Background: a depth camera and the circuit board behind it stand on the front of a drone's deck, and need holding upright from the rear.

Datum: on the deck's top face, on the centreline, in the plane of the circuit board's back. x across, y rearward, z up, mm.

- Camera and board share two M1.6 screws from the front at x ±33.8, z 7; these reach 2.2 past the board's back.
- The deck has holes for M1.6 screws from below at (−37.4, 2.1) and (19.5, 2.1); they stand 2.5 above it.
- Two battery leads run across behind, undersides at z 3.2, front at y 3.1. Between x −31.55 and −20.2 they turn down through the deck in a round-ended sleeve whose front is at y 1.25.
- Parts on the back of the board, near the middle, must stay free above z 3.
- At the board's +x end a USB socket stands 1.2 behind its back, from x 36 to 42 and from z 2.55 up.
- Another circuit board lies flat behind the bracket, its front edge at y 4.7, from z 0.3 to 1.9.
- Load: 0.5 N fore and aft in hard braking.
- Yearly need: 20.

The space behind the board decides the shape: a low bar along the deck with a post at each end.

The bar is 2.6 mm high. That passes under the leads at 3.2 mm and still gives the deck screws their 2.5 mm of thread. The posts are 4 mm wide and 9.5 mm high, tapped at 7 mm for the camera's screws. Their 2.4 mm thickness holds the 2.2 mm that those screws reach.

Where the leads turn down, a bar 2.4 mm thick would stand 1.15 mm into their sleeve. From the post to x −18 it is therefore thinned to 1 mm, which leaves 0.25 mm. The 0.5 N load allows that.

Round feet of 4.2 mm surround the deck screws, one outside the post on the −x side and one inboard of the other.

M1.6 threads in such thin sections want a strong metal, so the bracket is milled from 7075-T6 plate.

CAD program (CadQuery, mm):

```python
"""Camera bracket. Origin on the lower edge of the face that the vision board lies on"""

import math

import cadquery as cq

SIDES = (-1, 1)
FRAME_R = 1.7
CAMERA_H = 14
CAMERA_SCREW_X = 33.8
BRACKET_T, BRACKET_H, BRACKET_BAR_H, BRACKET_POST_W = 2.4, 9.5, 2.6, 4
BRACKET_SCREW_XS, BRACKET_FOOT_D = (-37.4, 19.5), 4.2
BRACKET_RELIEF = (-18, 1)  # from the post to this x the bar is so thin, to let the battery leads down


def bracket_bar():
    left, right = BRACKET_SCREW_XS
    bar_end = CAMERA_SCREW_X + BRACKET_POST_W / 2
    foot_r = BRACKET_FOOT_D / 2

    # The inside corners between feet and bar are rounded with FRAME_R
    rise = BRACKET_T + FRAME_R - foot_r
    reach = math.sqrt((foot_r + FRAME_R) ** 2 - rise**2)
    share = foot_r / (foot_r + FRAME_R)
    touch_x, touch_y = reach * share, foot_r + rise * share

    bar = (
        cq.Workplane("XY")
        .moveTo(left, 0)
        .lineTo(bar_end, 0)
        .lineTo(bar_end, BRACKET_T)
        .lineTo(right + reach, BRACKET_T)
        .tangentArcPoint((right + touch_x, touch_y), relative=False)
        .threePointArc((right, BRACKET_FOOT_D), (right - touch_x, touch_y))
        .tangentArcPoint((right - reach, BRACKET_T), relative=False)
        .lineTo(left + reach, BRACKET_T)
        .tangentArcPoint((left + touch_x, touch_y), relative=False)
        .threePointArc((left - foot_r, foot_r), (left, 0))
        .close()
        .extrude(BRACKET_BAR_H)
    )

    post, (end, web) = BRACKET_POST_W / 2 - CAMERA_SCREW_X, BRACKET_RELIEF
    relief = (
        cq.Workplane("XY")
        .box(end - post, 2 * BRACKET_T, BRACKET_BAR_H, centered=False)
        .edges("|Z")
        .fillet(FRAME_R)
        .translate((post, web, 0))
    )
    return bar.cut(relief)


posts = (
    cq.Workplane("XY")
    .pushPoints([(s * CAMERA_SCREW_X, BRACKET_T / 2) for s in SIDES])
    .box(BRACKET_POST_W, BRACKET_T, BRACKET_H, centered=(True, True, False))
)
foot_holes = (
    cq.Workplane("XY")
    .pushPoints([(x, BRACKET_FOOT_D / 2) for x in BRACKET_SCREW_XS])
    .circle(1.6 / 2)
    .extrude(BRACKET_BAR_H)
)
camera_holes = (
    cq.Workplane("XZ")
    .pushPoints([(s * CAMERA_SCREW_X, CAMERA_H / 2) for s in SIDES])
    .circle(1.6 / 2)
    .extrude(-BRACKET_T)
)

result = bracket_bar().union(posts).cut(foot_holes).cut(camera_holes)
```
